Wanted: a peaked police helmet for a toy figure's large head, 200,000 a year. The datum is the underside of the head on its vertical axis; sizes in mm.

The head is 63.5 high and 66 wide, and reaches 28 forward and 34 back; the ears make it 73 wide at height 30. Its top has a 6.25 hole on the axis. The head is two ABS shells, face and back, that meet across this hole, and the helmet is glued to both. A chin strap 1.3 thick runs up both sides to height 45, and its ends must be hidden.

The whole toy weighs 270 g and can land on this part from 0.9 m, which is 2.4 J. The blow should go into the top of the skull, not into the rim, which stands clear of the head. Keep it light: nothing on the toy sits higher, and the toy must not tip. It will be seen from all sides, so marks of manufacture belong inside or at the nape.

A fall lands here first, so the inside matters as much as the look. A hollow 6 mm peg goes 4 mm into the hole in the head and centres the helmet. Round it stands a cross of ribs, 42 mm from side to side, cut to the shape of the skull with 0.05 mm to spare at the sides and back, and up to 0.3 mm in front, where the face shell's top slopes away. The ribs carry a blow from the crown straight into the head. Glue on their feet and on the peg holds the helmet to both shells.

The helmet is a single ABS moulding with a 1.25 mm wall to keep the mass down. The skirt below the crown has 2 degrees of draft, so the mould opens straight up.

A solid peak would be thick and would sink. It is a 1.6 mm plate with a web under it, cored in front of the web and behind it. A raised bead, 2.6 mm wide, runs round the rim, and a groove 0.2 mm deep over the crown marks a seam.

Stout roots would leave sink marks on the crown and the peak. A single rib, 1.25 mm thick at its foot with 0.6 degrees of draft, would be up to 1.7 mm thick where it meets the 1.25 mm crown, and a peg to match would have a 1.5 mm wall there. So each rib is a pair, 4 mm apart. The ribs, their cross-pieces and the peg's wall are at most 0.75 mm thick at the crown, 0.6 of its wall. They have only 0.25 degrees of draft, so the core is polished along the draw. The cross-pieces are at most 6 mm apart, so that the ribs don't buckle: held every 6 mm, a 0.6 mm plate buckles at about 80 MPa, and ABS yields at about 40.

A web 1.7 mm thick would sink the 1.6 mm plate too. It is 1 to 1.1 mm thick at the plate and 0.85 mm at its lower edge, and both its faces have at least 0.6 degrees of draft, so that it draws from the mould.

The model, in CadQuery:

```python
"""Helmet. The origin is the centre of the crown's curve, 10.1 behind the head's axis and 41.9 above the datum; -y is forward.
FIGURE_Y, HEAD_Z and HELMET_AT are places in the whole toy, with z from the floor."""

import math
import cadquery as cq

HEAD_WALL = 1.25
DRAFT, RIB_DRAFT = 0.6, 0.25  # degrees, on the toy's ribs and bosses, and on the helmet's own, which must be thin at their roots
SLOPE = math.tan(math.radians(DRAFT))
FIGURE_Y = -0.5
HEAD_Z, HEAD_FULL = 124.1, 2.3
HEAD = [(0, 0, 7.5, 6, 8), (1.5, 0, 14.5, 12, 15), (5, 0, 21.6, 19, 22.5), (11.2, 0, 28.3, 24.8, 29), (18.4, 0, 31.9, 27.6, 32.5), (26, 0, 33.2, 28.3, 34), (33, 0, 33.1, 27.8, 34),
        (40, 0, 31.8, 26.4, 33), (47, 0, 28.8, 23.6, 30.5), (54, 0, 23.3, 19, 26), (60, 0, 16, 12, 19), (63.5, 0, 8, 5.5, 9.5)]
PEG_D, HELMET_RIBS, HELMET_RIB_LOW = 6, (42, 10, 24), 15  # the ribs reach across, before and behind the peg, and end blunt
HELMET_RIB_T, HELMET_RIB_PITCH = 0.57, 4  # each rib is a pair: thickness at the low end, which grows to 0.75 at the crown, and distance between their middles
HELMET_TIES = (-19, -13, -7, 7, 13, 19), (-8, 7, 12, 17, 22)  # places of the cross-pieces from the peg: to the sides, and to front and back
HELMET_AT, HELMET_R, HELMET_H = (0, 9.6, 166), 36.3, 37.3
BRIM = [(22.5, 37, 17, 5), (21, 37.9, 15.4, 4.8), (16, 39.3, 10.2, 3), (7, 39.6, 0.3, 0.2), (-3.5, 38.5, -11, 0), (-8, 37.5, -17, 0), (-10, 37.4, -19.4, 0), (-11.5, 37.4, -20.8, 0), (-13, 37.5, -22, 0), (-13.5, 37.6, -22.5, 0)]
BRIM_T, HELMET_DRAFT = 1.6, 2
WEB_IN = 0.595  # how far the inside of the peak's web stands in from the rim, for each mm that it hangs down
BEAD_W, BEAD_H = 2.6, 0.45  # the rolled edge round the rim
SEAM_D, SEAM_DEPTH = 0.6, 0.2  # the round groove over the crown, from ear to ear


def block(x, y, w, l, root, tip, draft=DRAFT):
    """A rib or pocket from root to tip in z, w by l at its tip and wider at its root."""
    grow = 2 * abs(tip - root) * math.tan(math.radians(draft))
    foot = cq.Plane((x, y, root), (1, 0, 0), (0, 0, 1 if tip > root else -1))
    return cq.Workplane(foot).rect(w + grow, l + grow).extrude(abs(tip - root), taper=draft)


def post(x, y, d, root, tip, draft=DRAFT):
    """A round boss or well from root to tip in z, d across at its tip."""
    grow = abs(tip - root) * math.tan(math.radians(draft))
    way = cq.Vector(0, 0, 1 if tip > root else -1)
    return cq.Solid.makeCone(d / 2 + grow, d / 2, abs(tip - root), cq.Vector(x, y, root), way)


def loop(points):
    """A smooth closed curve through evenly counted points."""
    points = [cq.Vector(*p) for p in points]
    return cq.Wire.assembleEdges([cq.Edge.makeSpline(points, periodic=True, parameters=list(range(len(points) + 1)))])


def oval(half, front, back, full=2, count=20):
    """Points round a section, starting at the front. full: 2 is an ellipse, more is squarer."""
    for k in range(count):
        s, c = -math.sin(2 * math.pi * k / count), -math.cos(2 * math.pi * k / count)
        r = (abs(s) ** full + abs(c) ** full) ** (-1 / full)
        yield half * r * s, (back if c > 0 else front) * r * c


def grown(rows, by):
    """The rows of a skin that lies so far outside (or inside) the given one."""
    out = []
    for k, (z, x, *sizes) in enumerate(rows):
        a, b = rows[max(k - 1, 0)], rows[min(k + 1, len(rows) - 1)]
        lean = math.atan2(b[2] - a[2], b[0] - a[0])
        out.append((z - by * math.sin(lean), x, *(s + by * math.cos(lean) for s in sizes)))
    return out


def sculpted(rows, full=2):
    """A smooth upright solid through rows; its flat ends have draft away from the seam."""
    leans = [2 * SLOPE, *[0] * (len(rows) - 2), -2 * SLOPE]
    return cq.Solid.makeLoft([loop([(x + u, v, z + lean * v) for u, v in oval(*sizes, full)]) for lean, (z, x, *sizes) in zip(leans, rows)])


def helmet_round(place):
    """A closed curve round the helmet; place gives radius and height from a row of BRIM."""
    rows = [BRIM[abs(k)] for k in range(1 - len(BRIM), len(BRIM) - 1)]
    turns = [math.pi * (k / (len(BRIM) - 1) - 1) for k in range(len(rows))]
    return loop([(r * math.sin(t), -r * math.cos(t), z) for t, (r, z) in zip(turns, map(place, rows))])


def crown(z, share, inset):
    """Radius and height on the crown, a share of the way from its top down to height z."""
    r, h, top = HELMET_R - inset, HELMET_H - inset, math.radians(2)
    t = top + share * ((math.acos(z / h) if z > 0 else math.pi / 2 - z / h) - top)
    arc = min(t, math.radians(90 - HELMET_DRAFT))  # under this the skirt runs on straight
    return r * (math.sin(arc) + (t - arc) * math.cos(arc)), h * (math.cos(arc) - (t - arc) * math.sin(arc))


def on_brim(b, back, proud):
    """Radius and height so far back from the rim toward the crease, and so far proud of the brim."""
    rim = cq.Vector(b[1] - 0.5, b[2] + BRIM_T / 2 - 0.2)
    way = (cq.Vector(*crown(b[0], 1, 0)) - rim).normalized()
    return (rim + way * back + cq.Vector(way.y, -way.x) * proud).toTuple()[:2]


def web_root(b):
    """Where the inside of the peak's web meets the crown: part of the way from the rim to the crease."""
    rim, crease = cq.Vector(b[1] - 1.7, b[2] - BRIM_T / 2), cq.Vector(*crown(b[0] - 1.5, 1, HEAD_WALL))
    draw = 0.025 - 0.002 * b[3]  # sets the root a little farther in than the web's lower edge, for draft
    return (rim + (crease - rim) * (draw + WEB_IN * b[3] / (rim.x - crease.x))).toTuple()[:2]


def helmet_rounds():
    """The curves of the crown's outside, of the brim out to its edge, of the brim's underside, and of the crown's inside."""
    shares = [k / 16 for k in range(17)]
    over = [
        *[helmet_round(lambda b: on_brim(b, *place)) for place in ((BEAD_W + 0.5, 0), (BEAD_W, BEAD_H), (0, BEAD_H))],
        helmet_round(lambda b: (b[1], b[2] - BRIM_T / 2 + 0.4)),
    ]
    # The peak is a plate with a web under it that runs down to the forehead, and is cored before and behind the web
    # The web is about 1 thick at the plate and 0.85 at its lower edge, with draft on both faces
    under = [
        helmet_round(lambda b: (b[1] - 0.4, b[2] - BRIM_T / 2)),
        helmet_round(lambda b: (b[1] - 0.6 - 0.63 * b[3], b[2] - BRIM_T / 2 + 0.34 * b[3])),
        helmet_round(lambda b: (b[1] - 0.8 - (WEB_IN + 0.01) * b[3], b[2] - BRIM_T / 2 - b[3])),
        helmet_round(lambda b: (b[1] - 1.7 - WEB_IN * b[3], b[2] - BRIM_T / 2 - b[3])),
        helmet_round(web_root),
    ]
    return [helmet_round(lambda b: crown(b[0], s, 0)) for s in shares], over, under, [helmet_round(lambda b: crown(b[0] - 1.5, s, HEAD_WALL)) for s in shares]


def skin(curves, ruled=False):
    """The faces through these curves, without flat ends."""
    return [f for f in cq.Solid.makeLoft(curves, ruled).Faces() if f.geomType() != "PLANE"]


def sewn(skins, ends):
    """The solid that these skins and two flat end curves shut in."""
    faces = [f for s in skins for f in s] + [cq.Face.makeFromWires(end) for end in ends]
    return cq.Solid.makeSolid(cq.Shell.makeShell(faces)).fix()


def helmet_peg():
    """Enters the top of the head and stands on it with a cross of paired ribs"""
    y, low = FIGURE_Y - HELMET_AT[1], HEAD_Z + HEAD[-1][0] - HELMET_AT[2]
    across, before, behind = HELMET_RIBS
    thick, apart = HELMET_RIB_T, HELMET_RIB_PITCH
    ribs = []
    for s in (1, -1):
        ribs.append((0, y + s * apart / 2, across, thick))
        ribs.append((s * apart / 2, y + (behind - before) / 2, thick, before + behind))
    for out in HELMET_TIES[0]:  # cross-pieces keep the thin ribs from buckling
        ribs.append((out, y, thick, apart))
    for out in HELMET_TIES[1]:
        ribs.append((0, y + out, apart, thick))

    peg = cq.Workplane("XY")
    for rib in ribs:
        peg = peg.union(block(*rib, HELMET_H, HELMET_RIB_LOW, RIB_DRAFT))
    return (
        peg.cut(head_skin(0.05).translate(cq.Vector(0, y, HEAD_Z - HELMET_AT[2])))
        .union(cq.Workplane(obj=post(0, y, PEG_D, HELMET_H, low - 4, RIB_DRAFT)))
        .cut(cq.Workplane(obj=post(0, y, PEG_D - 1.36, low - 4, HELMET_H, RIB_DRAFT)))  # leaves a wall of 0.75 at the crown
        .intersect(cq.Workplane("XZ", origin=(0, 0, HELMET_H - HELMET_R)).sphere(HELMET_R - HEAD_WALL / 2 - 0.1))
    )


def helmet_seam():
    """The round cord whose print is the seam."""
    row, proud = [sum(pair) / 2 for pair in zip(*BRIM[4:6])], SEAM_D / 2 - SEAM_DEPTH
    half = [*(crown(row[0], k / 8, -proud) for k in range(1, 9)), on_brim(row, BEAD_W + 0.3, proud)]
    path = cq.Workplane("XZ").spline([*[(-r, z) for r, z in half[::-1]], *half])
    line = path.val()
    return cq.Workplane(cq.Plane(line.startPoint(), (0, 1, 0), line.tangentAt(0))).circle(SEAM_D / 2).sweep(path)


def head_skin(by=0):
    return sculpted(grown(HEAD, by), full=HEAD_FULL)


outside, over, under, inside = helmet_rounds()
shell = sewn([skin(outside), skin([outside[-1], *over, *under, inside[-1]], ruled=True), skin(inside)], [outside[0], inside[0]])
helmet = cq.Workplane(obj=shell).union(helmet_peg()).cut(helmet_seam())

result = helmet
```
